This pipe brings gas from the hose connection at the back of a hob to four taps. Datum: its closed front end, y = 0, and the tap line's axis.
- Taps clamp on at y = 61.5, 142.5, 223.5 and 304.5 mm. Each has a 5.8 mm spigot that enters the pipe, inside a curved rubber seal of 10 mm, made for a 16 mm outside diameter.
- The inlet fitting has a socket of 16.1 mm, 6 mm deep, with its floor at y = 427.6 mm and its axis 8 mm above the tap line.
- From y = 370 mm on, the case's floor lies only 1.9 mm below the tap line's axis. From y = 410.6 mm it curves up toward the rear wall, to 1.1 mm below that axis at y = 414 mm, where the opening for the pipe begins.
- A separate steel plug, brazed in, closes the front end. Its spigot is 13.9 mm in diameter and 5 mm long.
- Two 2 mm steel brackets, welded on at y = 15 and 262 mm, and a 3 mm plate, brazed on in front of the inlet fitting, hold the pipe in the case.
- Total flow 190 ml/s at 20 mbar; strength for 150 mbar.
- 50,000 a year.

The seals set the outside at 16 mm. I take mild steel tube with a 1 mm wall: it brazes and welds well, stands up to the clamps, and is zinc plated afterwards. The 14 mm bore passes 190 ml/s at 1.2 m/s, which costs next to no pressure.

Four 6 mm holes go through one wall only, on the taps' side, with 0.1 mm round each spigot. That part of the tube is straight, so all four seals sit on the same curve.

Behind the last tap the tube has to climb 8 mm, both to meet the inlet and to pass over the case's floor, which it clears by 1.9 mm, and by 1.1 mm where the floor curves up to the pipe's opening. Two bends of 12 degrees do it. Their radius of 40 mm is 2.5 times the diameter, which a CNC bender makes without flattening the tube. A straight end remains for the inlet's socket.

The model, in CadQuery:

```python
"""Rail. Its front end, the brief's y = 0, lies at y = -165 here; the taps are on the -X side."""

from math import cos, radians, sin, tan
import cadquery as cq

DEPTH = 510
SHEET = 0.6
KNOB_PITCH = 81
KNOB_YS = [KNOB_PITCH * (k - 1.5) for k in range(4)]
TRAY_GAP = 0.8
TRAY_REAR = DEPTH / 2 - SHEET - TRAY_GAP
TAP_Z = 42.5
INLET_Y = 18
INLET_Z = -17
RAIL_D, RAIL_WALL, RAIL_HOLE, RAIL_FRONT, RAIL_BEND, RAIL_ANGLE, RAIL_R, NIPPLE_Z = 16, 1, 6, -165, 165, 12, 40, 33.5
RAIL_Z = TAP_Z + INLET_Z
NIPPLE_HEAD = 8
NIPPLE_SOCKET = 6
PLATE_T = 3
NIPPLE_Y = TRAY_REAR + PLATE_T + NIPPLE_HEAD  # the inlet fitting's hexagon stands outside the case, for the fitter's second spanner

RISE = NIPPLE_Z - RAIL_Z
RAIL_HOLE_YS = [y + INLET_Y for y in KNOB_YS]

# Each bend starts and ends this far from its corner
angle = radians(RAIL_ANGLE)
setback = RAIL_R * tan(angle / 2)
dy, dz = setback * cos(angle), setback * sin(angle)
upper_bend = RAIL_BEND + RISE / tan(angle)

path = (
    cq.Workplane("YZ")
    .moveTo(RAIL_FRONT, 0)
    .lineTo(RAIL_BEND - setback, 0)
    .tangentArcPoint((RAIL_BEND + dy, dz), relative=False)
    .lineTo(upper_bend - dy, RISE - dz)
    .tangentArcPoint((upper_bend + setback, RISE), relative=False)
    .lineTo(NIPPLE_Y - NIPPLE_HEAD + NIPPLE_SOCKET, RISE)
)

rail = (
    cq.Workplane("XZ", origin=(0, RAIL_FRONT, 0))
    .circle(RAIL_D / 2)
    .circle(RAIL_D / 2 - RAIL_WALL)
    .sweep(path)
)

# Gas holes, through the near wall only
holes = (
    cq.Workplane("YZ", origin=(-RAIL_D / 2, 0, 0))
    .pushPoints([(y, 0) for y in RAIL_HOLE_YS])
    .circle(RAIL_HOLE / 2)
    .extrude(4)
)

result = rail.cut(holes)
```
